- A loose ring round an analytical balance's pan. It shields the gap under the pan's edge from drafts and catches the pan when someone presses on a corner.
- Heights run from the top of the floor plate, on the pan's axis.
- Floor plate: 177 x 171 mm, 2 mm thick, with two 3.5 mm through holes at y = 50 and -50 mm. They locate the ring.
- Pan: 80 mm square, underside at 7.5 mm, top at 10 mm. Keep 3 mm clear all round. An overhanging vessel must not touch the ring.
- A pressed corner may sink 1.6 mm before it lands. Allow for 50 N there.
- Fingers must get under the pan's edge at the left and right.
- The ring lifts out without tools and is wiped with water or 70% ethanol.
- We need 3,000 a year.

Everything here sits at a set height above the floor plate, so one casting carries it all. Die-cast zinc forms slopes, pegs and stops in one shot, and chrome plating takes the wiping.

The ring is 116 mm square outside and hollow below, with walls of about 1.5 mm. Its bore is 86 mm at the bottom, 3 mm clear of the pan, and opens upward by 2 degrees of draft. The top stands at 9.5 mm, 0.5 mm under the pan's surface, so a wide vessel clears it.

Two pegs drop 1.8 mm into the 2 mm floor plate. They locate the ring without lifting it.

A rib in each corner is 5.9 mm high and reaches about 5 mm under the pan's corner. It stands on the floor plate, so a push goes straight down through it.

Two conical finger notches open the inner wall from 4.6 mm up, below the pan's underside.

CAD program (CadQuery, mm):

```python
"""Wind ring."""

from math import radians, tan
import cadquery as cq

DRAFT = 2
DECK = 89
FLOOR_T = 2
FLOOR = DECK + FLOOR_T
RING, RING_H, RING_BORE, RING_PEGS = 116, 9.5, 86, [(0, -50), (0, 50)]
PAN_Z = 98.5
OVERLOAD = 1.5


def posts(points, d, z0, z1, draft):
    """Bosses or holes, d across at z0, that widen by their draft toward z1."""
    h = z1 - z0
    cone = cq.Solid.makeCone(d / 2, d / 2 + h * tan(radians(draft)), h)
    return (
        cq.Workplane("XY", origin=(0, 0, z0))
        .pushPoints(points)
        .eachpoint(lambda loc: cone.moved(loc), useLocalCoordinates=True)
    )


def oblong(w, l, r=0, inset=0):
    sketch = cq.Sketch().rect(w - 2 * inset, l - 2 * inset)
    if r:
        sketch = sketch.vertices().fillet(max(r - inset, 1)).reset()
    return sketch


def tapered(w, l, r, z0, z1, draft, inset=0):
    """The oblong, inset at z0, leaning in by its draft toward z1."""
    h = z1 - z0
    return (
        cq.Workplane("XY", origin=(0, 0, z0))
        .placeSketch(
            oblong(w, l, r, inset),
            oblong(w, l, r, inset + h * tan(radians(draft))).moved(cq.Location(cq.Vector(0, 0, h))),
        )
        .loft(ruled=True)
    )


def ring_body(wall):
    body = (
        cq.Workplane("XY")
        .placeSketch(oblong(RING, RING, 9, 1.15 * wall))
        .extrude(1)
        .union(tapered(RING, RING, 9, 1, RING_H - wall, 38, 1.15 * wall))
        .cut(tapered(RING_BORE, RING_BORE, 3, 0, RING_H, -DRAFT, -wall))
    )
    if not wall:
        body = body.faces(">Z").edges().fillet(0.6)
    # finger notches, open to the pan's edge
    notches = [(-(RING / 2 - 5), 0), (RING / 2 - 5, 0)]
    return body.cut(posts(notches, 13 + 2.6 * wall, 0, RING_H, 36))


rib = tapered(10, 2, 0, 0, PAN_Z - FLOOR - OVERLOAD - 0.1, DRAFT).val()
ribs = (  # overload stops under the pan's corners
    cq.Workplane("XY")
    .polarArray(55.5, 45, 360, 4)
    .eachpoint(lambda loc: rib.moved(loc), useLocalCoordinates=True)
)

ring = (
    ring_body(0)
    .cut(ring_body(1.5))
    .union(posts(RING_PEGS, 3, -1.8, RING_H - 1, 1))
    .union(ribs)
)

result = ring
```
